- Upper half of a robotic mower's sealed housing, and its console. Datum: the lawn under the rear axle's middle, nose to −y.
- Tub below: rim at z 152, round walls 212 × 470 mm outside; gasket 3.2 mm high in a 3.5 mm groove; 4.2 mm screws at (±60,−337), (±98.5,−250), (±101,−150), (±113,−63), (±112,53), (±62,125).
- Height spindle, 14 mm, at (0,−187), in a 20 mm tower on the tub's inner roof (z 185), ending at z 192 with a 19 × 3 O-ring on a 24.2 mm shoulder at z 187.4. Its 60 mm knob bears at z 198 and turns ±140° over a sprung 6 mm ball at (0,−163).
- Sprung plungers, 18 mm across the head, at (±121,−282), rising to z 169 out of the tub's guides, which are 19 mm outside and end at z 162, under the heads. A leg of the floating shell stands round each, 42.7 mm wide inside at the rim; the shell may float 5 mm fore and aft before the ears stop it.
- Hall boards at (±73,−205) and (±73,82), tops at z 159; shell magnets start at z 173.
- Keypad board's top: z 207.5. Display at y −76, nine keys at y −34 and −18, stop button at y 42.
- Rain electrodes (±7,76), vent (0,−300), lamp grommet (30,−315).
- Hose jets; 30,000 a year.

The neighbours sit at three heights, so the roof has three tiers. At z 170 it passes 3 mm under the shell magnets, at 198 it carries the knob, and at 218 it leaves 7.5 mm between its 3 mm wall and the keypad board for a key mat.

I mould it in PC-ABS, parted at the rim. Every tier, boss and opening draws vertically, so no slides are needed.

A tongue reaches 1 mm into the tub's groove and squeezes the gasket from 3.2 to 2.5 mm. A 24.7 mm collar slides over the tower's O-ring and squeezes it radially by about a fifth, so the height of the joint doesn't matter there. Two pegs stop the knob at ±140°, and a curved wall behind them takes a hard twist. Domed ears cap the plungers at z 169 and end their stroke. Ribs stiffen the wide lower tier.

The model, in CadQuery:

```python
"""Upper chassis. ."""

import math
import cadquery as cq

SIDES = (1, -1)
DRAFT = 1.0
RIB_DRAFT = 0.5
ROOT_R = 0.8
LEAD_IN = 0.5
CLEAR = 4.8
BOSS = 8.6
SMALL_PILOT = 2.3
SMALL_BOSS = 6.2
SEAM_Z = 152
SEAM_HEAD_Z = 157
WALL = 3
CHASSIS = [(32, -354, 8), (48, -330, 12), (74, -318, 16), (88, -288, 40), (94, -78, 40), (106, -52, 20), (106, 44, 20), (92, 64, 20), (92, 116, 18)]
RIM_OUT = 5.5
GROOVE_MID = 1.1
TONGUE = 1
SEAM_SCREWS = [(60, -337, 120), (98.5, -250, 180), (101, -150, 180), (113, -63, 155), (112, 53, 215), (62, 125, 270)]  # x, y, way to the wall
WELL_TOP = 182
COVER_WALL, COVER_Z, DECK_Z, CONSOLE_Z = 3, 170, 198, 218  # the three tiers of the upper chassis
DECK_TIER = [(58, -250, 22), (58, 92, 16)]
CONSOLE = [(53, -116, 12), (53, 86, 11)]
CUT_STEPS = 9
CAM_Y = -187
STEP_ANGLE = 35
JOURNAL_R = 7
KNOB_R = 30
DETENT_R = 24
DETENT_Z = 188.5
BALL_D = 6
COLLAR_BORE = 24.7
KNOB_SWING = STEP_ANGLE * (CUT_STEPS - 1) / 2
GROMMET_AT = (30, -315)
GROMMET_HOLE = 8
MOUNTS = [(121, 102, 0), (-121, 102, 180), (121, -282, -7), (-121, -282, 187)]
FRONT_EAR = 10.5
GUIDE_Z = (148.3, 162)
LIFT = 5
BOARD_T = 1.6
KEY_AT = (0, -23, 205.9)
KEY_HOLES = [(41, -26), (-41, -26), (41, 20), (-41, 20), (0, -80), (0, 80)]
HALL_Z = 159
HALL_HOLES = [(0, 12.5), (0, -12.5)]
HALLS = [(73, -205), (-73, -205), (73, 82), (-73, 82)]
DISPLAY_Y = -76
WINDOW = (76, 44, 1.5)
KEYS = [(x, -34) for x in (32, 0, -16, -32)] + [(x, -18) for x in (32, 16, 0, -16, -32)]
KEY_W, KEY_L = 13, 11
STOP_Y = 42
STOP_SPRING_X = 19
BEZEL_SCREW_X = 41
RAIN_AT, RAIN_PIN = (7, 76), (3, 14, 7, 1.5)  # shank and head
VENT_AT = (0, -300)


def tan(degrees):
    return math.tan(math.radians(degrees))


def polar(r, degrees):
    return r * math.cos(math.radians(degrees)), r * math.sin(math.radians(degrees))


def both(half):
    """The whole of a symmetric outline."""
    return [*half, *((-c[0], *c[1:]) for c in reversed(half) if c[0])]


def pairs(places):
    """Each place, and its mirror image."""
    return [(s * p[0], *p[1:]) for p in places for s in SIDES]


def oblong(w, l, r=0, at=(0, 0)):
    return [(at[0] + i * w / 2, at[1] + j * l / 2, r) for i, j in ((-1, -1), (1, -1), (1, 1), (-1, 1))]


def outline(corners, z=0, inset=0):
    """A wire at height z: straight sides and round corners, drawn inset inside the corners given."""
    points = [cq.Vector(c[0], c[1], z) for c in corners]
    ring = list(zip(points[-1:] + points, points, points[1:] + points[:1]))
    hand = math.copysign(1, sum(p.cross(q).z for _, p, q in ring))
    turns = []
    for (before, p, after), corner in zip(ring, corners):
        a, b = (p - before).normalized(), (after - p).normalized()
        na, nb = cq.Vector(-a.y, a.x, 0) * hand, cq.Vector(-b.y, b.x, 0) * hand
        bend = math.atan2(a.cross(b).z, a.dot(b)) * hand
        p = p + (na + nb) * (inset / (1 + na.dot(nb)))
        r = max(corner[2] - inset * math.copysign(1, bend), 0.3) if corner[2:] and corner[2] else 0
        leg = r * math.tan(abs(bend) / 2)
        turns.append((p - a * leg, p + (b - a).normalized() * (r * (1 / math.cos(bend / 2) - 1)), p + b * leg) if r else (p,))
    edges = []
    for turn, following in zip(turns, turns[1:] + turns[:1]):
        if len(turn) == 3:
            edges.append(cq.Edge.makeThreePointArc(*turn))
        if (following[0] - turn[-1]).Length > 1e-5:
            edges.append(cq.Edge.makeLine(turn[-1], following[0]))
    return cq.Wire.assembleEdges(edges)


def prism(corners, z0, z1, draft=DRAFT, inset=0):
    """A block that narrows by its draft from z0 to z1."""
    return cq.Solid.makeLoft([outline(corners, z0, inset), outline(corners, z1, inset + abs(z1 - z0) * tan(draft))], True)


def peg(d, z0, z1, at=(0, 0), draft=RIB_DRAFT):
    """A boss or a core pin: d across at z0, narrowing to z1."""
    h = abs(z1 - z0)
    (low, r_low), (_, r_high) = sorted([(z0, d / 2), (z1, d / 2 - h * tan(draft))])
    base = cq.Vector(at[0], at[1], low)
    return cq.Solid.makeCone(r_low, r_high, h, base) if draft else cq.Solid.makeCylinder(d / 2, h, base)


def bore(d, z0, z1, at=(0, 0)):
    return peg(d, z0, z1, at, 0)


def lead_in(d, z, way, at=(0, 0)):
    """The chamfer at the mouth of a bore that runs up (1) or down (-1) from z."""
    return peg(d + 2 * LEAD_IN, z, z + way * 2 * LEAD_IN, at, 45)


def ring(outer, inner, z0, z1, at=(0, 0), draft=RIB_DRAFT):
    """A round wall that thins from z0 to z1."""
    return peg(outer, z0, z1, at, draft).cut(peg(inner, z0, z1, at, -draft))


def rib(a, b, z0, z1, t, draft=RIB_DRAFT):
    """A straight wall from a to b, t thick at z0."""
    dx, dy = b[0] - a[0], b[1] - a[1]
    place = cq.Location(((a[0] + b[0]) / 2, (a[1] + b[1]) / 2, 0), (0, 0, 1), math.degrees(math.atan2(dy, dx)))
    return prism(oblong(math.hypot(dx, dy), t), z0, z1, draft).moved(place)


def spoke(corners, t, draft=RIB_DRAFT):
    """A rib in the XZ plane through corners (x, z): t thick at the first corner's height, thinner away from it."""
    sides = [cq.Wire.makePolygon([cq.Vector(x, s * (t / 2 - abs(z - corners[0][1]) * tan(draft)), z) for x, z in corners], close=True) for s in SIDES]
    return cq.Solid.makeLoft(sides, True)


def group(pieces):
    """Pieces to join or to cut together."""
    return cq.Workplane("XY").newObject(pieces)


def level(part, z):
    """The edges that lie at height z."""
    boxes = [(e, e.BoundingBox()) for e in part.Edges()]
    return [e for e, box in boxes if abs(box.zmin - z) < 1e-3 and box.zlen < 1e-3]


def inside_corners(part, *heights):
    """The sharp inside edges of a piece: all, or those that lie at these heights."""
    found = []
    for edge in [e for z in heights for e in level(part, z)] if heights else part.Edges():
        faces = edge.ancestors(part, "Face").Faces()
        if len(faces) == 2:
            middle = edge.positionAt(0.5)
            a, b = [face.normalAt(middle) for face in faces]
            # just beside an inside corner there is material, beside an outside one there is none
            if a.cross(b).Length > 0.5 and part.isInside(middle + (a - b) * 0.01):
                found.append(edge)
    return found


def domed(solid, z, r):
    """A boss or a core with its end at height z rounded."""
    return solid.fillet(r, level(solid, z))


def at_mount(mount):
    return cq.Location((mount[0], mount[1], 0), (0, 0, 1), mount[2])


def rim_band(outer, inner, z0, z1, draft=DRAFT):
    """A band round the seam, between two distances outside the chassis wall."""
    past = math.copysign(0.5, z1 - z0)
    return prism(both(CHASSIS), z0, z1, draft, -outer).cut(prism(both(CHASSIS), z0 - past, z1 + past, -draft, -inner))


def seam_screws():
    return [(s * x, y, way if s > 0 else 180 - way) for x, y, way in SEAM_SCREWS for s in SIDES]


def seam_lug(x, y, way, z0, z1):
    lug = prism([(-5.2, -5.2, 5), (7.5, -5.2), (7.5, 5.2), (-5.2, 5.2, 5)], z0, z1)
    return lug.moved(cq.Location((x, y, 0), (0, 0, 1), way))


def ear(z0, z1, root, tip=FRONT_EAR):
    """An outrigger for a shell mount; its sides stop the shell's float."""
    return prism([(-root, -16), (2, -16, 6), (tip, -7, 6), (tip, 7, 6), (2, 16, 6), (-root, 16)], z0, z1)


def board_holes(at, holes):
    return [(at[0] + x, at[1] + y) for x, y in holes]


def knob_stops():
    return [(x, y + CAM_Y) for x, y in (polar(KNOB_R + 3.2, 90 + s * (KNOB_SWING + 7.8)) for s in SIDES)]


def knob_stop_wall():
    """Backs both stops against a hand's full torque."""
    ends = [(2 * x, 2 * y - CAM_Y) for x, y in knob_stops()]
    return ring(2 * KNOB_R + 8.8, 2 * KNOB_R + 4, DECK_Z - 1, DECK_Z + 6.6, (0, CAM_Y)).intersect(prism([(0, CAM_Y), *ends], DECK_Z - 2, DECK_Z + 8, 0))


def plunger_cap(flange_z, top):
    """A ribbed ear of the upper chassis, about its mount."""
    spokes = [spoke([(-38, SEAM_Z + 1), (-9, SEAM_Z + 1), (-9.2, COVER_Z - 3), (-37.8, COVER_Z - 3)], 2.2).translate(cq.Vector(0, s * 6, 0)) for s in SIDES]
    arm = (
        cq.Workplane(obj=ear(SEAM_Z, flange_z, 40))
        .union(group([domed(peg(25.4, SEAM_Z, top), top, COVER_WALL)]))
        .union(group(spokes))
    )
    return arm.newObject([e for e in inside_corners(arm.val()) if e.Length() > 10]).fillet(ROOT_R).val()


def tier(corners, z0, z1, draft, inset):
    step = prism(corners, z0 - 1.5 * inset, z1 - inset, draft, inset - 1.5 * inset * tan(draft))
    return domed(step, z1 - inset, 4.5 - inset)


plan, wall = both(CHASSIS), COVER_WALL
flange_z, board_top = SEAM_Z + 3, KEY_AT[2] + BOARD_T
tiers = [(plan, SEAM_Z, COVER_Z, 6), (both(DECK_TIER), COVER_Z - 1, DECK_Z, 3), (both(CONSOLE), DECK_Z - 1, CONSOLE_Z, 2)]
seam, cap_z, cam, detent = seam_screws(), GUIDE_Z[1] + 2 + LIFT, (0, CAM_Y), (0, CAM_Y + DETENT_R)
display, bezel_screws = (0, DISPLAY_Y), pairs([(BEZEL_SCREW_X, STOP_Y)])
stands = [(p, CONSOLE_Z, board_top) for p in board_holes(KEY_AT, KEY_HOLES)] + [(p, COVER_Z, HALL_Z) for at in HALLS for p in board_holes(at, HALL_HOLES)]

cover = cq.Workplane(obj=prism(plan, SEAM_Z, flange_z, DRAFT, -RIM_OUT)).union(group([tier(*t, 0) for t in tiers]))
cover = cover.newObject(inside_corners(cover.val())).fillet(wall / 2)

# the flange's screw lugs, and the ears that cap the lift plungers
lugs = [*[seam_lug(*screw, SEAM_Z, flange_z) for screw in seam], *[peg(BOSS + 0.4, SEAM_Z + 1, SEAM_HEAD_Z, (x, y)) for x, y, _ in seam],
        *[plunger_cap(flange_z, cap_z + wall).moved(at_mount(m)) for m in MOUNTS[2:]]]
hollows = [tier(*t, wall) for t in tiers] + [domed(peg(19.8, SEAM_Z - 1, cap_z, m[:2]), cap_z, ROOT_R) for m in MOUNTS[2:]]
cover = cover.union(group(lugs)).cut(group(hollows))
tongue = rim_band(GROOVE_MID + 1.4, GROOVE_MID - 1.4, SEAM_Z + 1, SEAM_Z - TONGUE)

# at the height knob: a collar that slides over the O-ring, pocket for the detent, two stops, a pointer
mouth = WELL_TOP + WALL + 1
collar = peg(COLLAR_BORE + 4.6, DECK_Z - 2, mouth, cam).cut(peg(COLLAR_BORE, mouth, DECK_Z, cam)).cut(peg(COLLAR_BORE + 1.2, mouth, mouth + 2, cam, 25))
knob_seat = [collar, *[peg(10.4, DECK_Z - 1, end, detent) for end in (DETENT_Z - 2, DECK_Z + 2.4)],
             *[peg(4, DECK_Z - 1, DECK_Z + 7, p) for p in knob_stops()], knob_stop_wall(),
             prism([(0, CAM_Y + KNOB_R + 5), (3, CAM_Y + KNOB_R + 11), (-3, CAM_Y + KNOB_R + 11)], DECK_Z - 1, DECK_Z + 0.8)]

# on the console: the window's frame, pegs for the stop button's springs, bosses for its bezel and the rain electrodes
console = [prism(oblong(80, 48, 5, display), CONSOLE_Z - 1, CONSOLE_Z + 1.5), *[peg(4.4, CONSOLE_Z - 1, CONSOLE_Z + 4, p, 2) for p in pairs([(STOP_SPRING_X, STOP_Y)])],
           *[peg(SMALL_BOSS, CONSOLE_Z - 1, CONSOLE_Z - 9.4, p) for p in bezel_screws], *[peg(SMALL_BOSS + 0.6, CONSOLE_Z - 1, CONSOLE_Z - 8, p) for p in pairs([RAIN_AT])]]
ribs = [*[rib((s * 56.5, y), (s * x, y), COVER_Z - 2, COVER_Z - 9, 1.8) for s in SIDES for x, y in ((88.6, -165), (90, -115), (103, -30), (103, 25))],
        *[rib((s * 18, -249), (s * 18, -350), COVER_Z - 1, COVER_Z - 6, 1.8) for s in SIDES]]
cover = cover.union(group([tongue, *knob_seat, *console, *ribs, *[peg(SMALL_BOSS, top - 1, end, p) for p, top, end in stands]]))

roots = [e for e in inside_corners(cover.val(), COVER_Z - wall, DECK_Z - wall, CONSOLE_Z - wall) if e.Length() > 5]
roots += [e for e in inside_corners(cover.val(), DECK_Z) if e.positionAt(0.5).y < CAM_Y]
cover = cover.newObject(roots).fillet(ROOT_R)

openings = [prism(oblong(*WINDOW[:2], 3, display), CONSOLE_Z, CONSOLE_Z + 2, -DRAFT, -0.2), prism(oblong(64, 34, 1.5, display), CONSOLE_Z - 4, CONSOLE_Z + 1, -DRAFT),
            *[prism(oblong(KEY_W + 0.6, KEY_L + 0.6, 2.3, key), CONSOLE_Z - 4, CONSOLE_Z + 1, -DRAFT) for key in KEYS],
            peg(BALL_D + 0.4, DECK_Z + 3, DETENT_Z, detent), bore(2 * JOURNAL_R + 0.6, DECK_Z - 4, DECK_Z + 1, cam), lead_in(2 * JOURNAL_R + 0.6, DECK_Z - wall, 1, cam),
            bore(6, COVER_Z - 4, COVER_Z + 1, VENT_AT), bore(GROMMET_HOLE, COVER_Z - 4, COVER_Z + 1, GROMMET_AT)]
holes = [*[bore(CLEAR, SEAM_Z - 1, SEAM_HEAD_Z, (x, y)) for x, y, _ in seam], *[bore(RAIN_PIN[0] + 0.1, CONSOLE_Z - 9, CONSOLE_Z + 1, p) for p in pairs([RAIN_AT])],
         *[peg(SMALL_PILOT, CONSOLE_Z + 1, CONSOLE_Z - 7.8, p, 0.25) for p in bezel_screws], *[peg(SMALL_PILOT, end, top - 1.8, p, 0.25) for p, top, end in stands]]
result = cover.cut(group(openings + holes))
```
